A small gear motor drives a robot's gripper through a screw. One part has to hold the motor, the four posts behind it and the palm in front together.

- Datum: the screw's axis, mm.
- Motor: gearbox face 12 × 10 behind the part, two M1.6 threads at (±4.5, 0), M4 screw shaft through the middle.
- Posts, behind: M2.5 threads at (±8, ±8.5).
- Palm, in front: 26 wide and 12 thick at its root, M2.5 threads at (±9, 0), screwed from the motor's side. Its root has a 9.1 bore round the collar, and pockets 3.3 across and 2 deep for the heads of the motor's screws.
- A collar on the shaft, 5.6 mm across, presses on the front face with 28 N when the jaws open, and briefly with three times that.
- The forearm's side plates end just behind, 28 mm apart outside.
- Indoors; five a year.

All the joints meet on two parallel faces, so a flat plate is enough. It is laser-cut from 2 mm 6061-T6 and anodised, with no other machining.

The outline is 26 × 25 mm with rounded corners. It matches the palm's width and stays inside the side plates' outer faces.

The middle hole is 4.3 mm, so the M4 shaft turns freely while a ring of metal remains under the collar. That ring has π / 4 × (5.6² − 4.3²) = 10 mm². At 28 N the pressure is 2.8 MPa, and about 8 MPa at three times the force, so the plate needs no washer.

The motor's holes are 1.9 mm and the others 2.9 mm, all plain clearance holes, because every neighbour brings its own threads. The palm's screw heads, 4.7 mm across, pass the 12 mm gearbox with 0.65 mm to spare on each side, so they can be fitted with the motor in place.

CAD program (OpenSCAD, mm):

```openscad
// Motor plate.

$fn = 96;

SHEET = 2;
CLEAR = 2.9;
LUG_T = 24;
WRIST_H = 25;
POST_PITCH = [16, 17];
MOTOR_SCREW_Y = 4.5;
PALM_SCREW_Y = 9;
LEAD_HOLE = 4.3;
POSTS = [for (y = [-1, 1], z = [-1, 1]) [y * POST_PITCH[0] / 2, z * POST_PITCH[1] / 2]];

module rounded_rectangle(size, r) {
    offset(r = r)
        square([size[0] - 2 * r, size[1] - 2 * r], center = true);
}

module plate() {
    linear_extrude(height = SHEET)
        difference() {
            rounded_rectangle([LUG_T + SHEET, WRIST_H], 3);
            circle(d = LEAD_HOLE);  // N20 gearbox face
            for (x = [-MOTOR_SCREW_Y, MOTOR_SCREW_Y])
                translate([x, 0])
                    circle(r = 0.95);
            for (p = concat(POSTS, [[PALM_SCREW_Y, 0], [-PALM_SCREW_Y, 0]]))
                translate(p)
                    circle(d = CLEAR);
        }
}

plate();
```
